A brush module hangs on a pivot and rests with its tail under a stop on each side. The stop must also set how deep the bristles press.

- Fixing: M6 x 25 cap screw, head 10 mm across, through a 5 mm side plate into a lock nut that needs 7 mm. The plate's outer face is the datum.
- Tail: edge of a 3 mm aluminium bracket, 2.2 to 5.2 mm out from the datum. It presses upward, its edge nominally 6.5 mm below the screw's axis.
- Levers: the stop acts 76 mm behind the pivot; the brush is 212 mm ahead of it.
- Adjustment: at least 5 mm up and down at the brush, with a spanner, on the panel. The user must see which way it is set.
- Load: 86 N at rest on each stop, about double in bumps.
- Wet and gritty.
- 1,200 a year.

Five millimetres at the brush is 5 x 76 / 212 = 1.8 mm at the stop. An eccentric does that with one screw and no loose shims. I drill the bore 2 mm off centre, which gives 5.6 mm either way.

The bearing part is 13 mm across and 6.8 mm long, so the tail's edge lies fully on it. With a 6.2 mm bore the thinnest wall is 6.5 - 2 - 3.1 = 1.4 mm. Above it comes a 14 mm hexagon for the spanner, up to 10 mm in all. The M6 screw then still has 10 mm for its nut.

A dimple, 2 mm across, marks the high side. It is 5 mm from the sleeve's centre, where the screw's head doesn't cover it.

The sleeve is turned from 303 stainless, and the hexagon is milled. It needs no coating, which tail and spanner would scrape off.

The part in CadQuery (millimetres):

```python
"""Stop sleeve."""

import math

import cadquery as cq

STOP_D = 13
STOP_THROW = 2
STOP_HEX = 14
STOP_L = 10
BUSH_BORE = 6.2
BUSH_L = 6.8

STOP_MARK = (5, 2, 1)  # radius, diameter and depth of the dimple on the high side

radius, diameter, depth = STOP_MARK

hexagon = cq.Workplane("XY").polygon(6, STOP_HEX / math.cos(math.pi / 6)).extrude(STOP_L)
bore = cq.Workplane("XY").center(-STOP_THROW, 0).circle(BUSH_BORE / 2).extrude(STOP_L)
dimple = (
    cq.Workplane("XZ", origin=(radius, 0, STOP_L))
    .polyline([(0, 0), (diameter / 2, 0), (diameter / 2, 0.3 * diameter - depth), (0, -depth)])
    .close()
    .revolve(360, (0, 0, 0), (0, 1, 0))
)

sleeve = (
    cq.Workplane("XY")
    .circle(STOP_D / 2)
    .extrude(BUSH_L)
    .faces("<Z")
    .edges()
    .chamfer(0.3)
    .faces(">Z")
    .workplane()
    .circle(STOP_HEX / 2 + 1)
    .extrude(STOP_L - BUSH_L)
    .faces(">Z")
    .edges()
    .chamfer(0.5)
    .intersect(hexagon)
    .cut(bore)
    .cut(dimple)
)

result = sleeve
```
